Users of a rotary table read minutes of arc on a ring that turns with the crank. One crank turn moves the table 4 degrees.

- It sits on a 39.96 mm hub, in a gap 28.1 mm long between a fixed vernier ring and the hub's 46 mm shoulder. It must touch neither hard.
- The vernier is 55 mm across and made for divisions of two minutes, 3 degrees apart.
- To zero it, the user frees the ring, turns it by oily fingers while the crank stands still, and fixes it again.
- The machine's bed may lie 28.5 mm below the axis.
- Nothing may stand proud of the outside to catch a hand.
- Chips, cutting oil.
- Make 1,500 a year.

Four degrees is 240 minutes, so two-minute divisions make 120 ticks. On a 55 mm diameter, matched to the vernier, they stand 1.44 mm apart, and the dial clears the bed by 1 mm. Every fifth tick is longer, for ten minutes. But as drawn the ring has no figures, so its 24 long ticks look alike and nobody can tell which is zero or how many minutes have passed. Before it is made, they must be numbered 0 to 230 in tens, in figures 2.5 mm high, engraved along with the ticks. Behind the long ticks 8 mm of the scale's band is free for them.

The ring is 27.5 mm long, leaving 0.3 at each end, and its 40 mm bore slips on the hub. The first 13.5 mm carries the scale. Its reading edge is broken only 0.2 mm, so the ticks run right up to the vernier.

At the other end a 6.5 mm diamond knurl, 0.4 deep, gives oily fingers a grip. Between them is a 53 mm neck with one M4 set screw. A 6 mm long screw ends below that surface.

I turn it from hollow bar in free-cutting steel, then knurl and tumble it before engraving, so tumbling can't blur the ticks. Satin chrome follows.

The part in CadQuery (millimetres):

```python
"""Dial."""

from math import cos, degrees, radians, sin, tan
import cadquery as cq

BREAK, SCALE_BREAK = 0.5, 0.2  # on edges that a hand meets, and on those that a scale is read across
TICK_W, TICK_DEPTH = 0.15, 0.12  # vee hairlines
DIAL_D = 55
DIAL_L = 27.5
SCALE_L = 13.5
DIAL_NECK_D = 53
KNURL_L = 6.5
KNURL_STARTS, KNURL_LEAD, KNURL_DEPTH, KNURL_VEE = 90, 300, 0.4, 120  # a cut diamond knurl, at 30 degrees
DIAL_TICKS = (120, ((1, 3.5), (5, 5)))  # 2 minutes each
GRUB = 4
DIAL_GRUB_Z = 16.5
DIAL_SEAT_D = 40


def polar(r, angle):
    return r * cos(radians(angle)), r * sin(radians(angle))


def turned(outline):
    """A body of revolution about Z, from its half section as (diameter, z)."""
    return cq.Workplane("XZ").polyline([(d / 2, z) for d, z in outline]).close().revolve(360, (0, 0, 0), (0, 1, 0))


def scale_ticks(ticks, diameter):
    """A scale's ticks as (corners of the vee in the rim, length)."""
    count, lengths = ticks
    r, half = diameter / 2, degrees(2 * TICK_W / diameter)
    return [([polar(r - TICK_DEPTH, a), polar(r + TICK_DEPTH, a - half), polar(r + TICK_DEPTH, a + half)], max(length for every, length in lengths if k % every == 0))
            for k in range(count) for a in [k * 360 / count]]


def gravings(ticks):
    return cq.Workplane("XY").newObject([
        cq.Solid.extrudeLinear(cq.Wire.makePolygon([cq.Vector(x, y, 0) for x, y in vee], close=True), [], cq.Vector(0, 0, length))
        for vee, length in ticks
    ])


DIAL_SCALE = scale_ticks(DIAL_TICKS, DIAL_D)
DIAL_OUTSIDE = [(DIAL_D - 2 * SCALE_BREAK, 0), (DIAL_D, SCALE_BREAK), (DIAL_D, SCALE_L - BREAK), (DIAL_D - 2 * BREAK, SCALE_L), (DIAL_NECK_D, SCALE_L),
                (DIAL_NECK_D, DIAL_L - KNURL_L - 1), (DIAL_D, DIAL_L - KNURL_L), (DIAL_D, DIAL_L - 0.5), (DIAL_D - 1, DIAL_L)]

start, floor, rise = DIAL_L + 1, DIAL_D / 2 - KNURL_DEPTH, 1.25 * KNURL_DEPTH
half = rise * tan(radians(KNURL_VEE / 2))
helix = cq.Wire.makeHelix(KNURL_LEAD, KNURL_L + 3, floor, center=cq.Vector(0, 0, start), dir=cq.Vector(0, 0, -1))
flute = (
    cq.Workplane("XZ")
    .polyline([(floor, start), (floor + rise, start - half), (floor + rise, start + half)])
    .close()
    .sweep(helix, isFrenet=True, transition="transformed")
)

dial = turned([(DIAL_SEAT_D, 0), *DIAL_OUTSIDE, (DIAL_SEAT_D, DIAL_L)])
for hand in (flute.val(), flute.val().mirror("XZ")):
    dial = dial.cut(
        cq.Workplane("XY")
        .polarArray(0, 0, 360, KNURL_STARTS)
        .eachpoint(lambda loc: hand.moved(loc))
    )
dial = dial.cut(cq.Workplane("YZ", origin=(0, 0, DIAL_GRUB_Z)).circle(GRUB / 2).extrude(DIAL_D))
dial = dial.cut(gravings(DIAL_SCALE))

result = dial
```
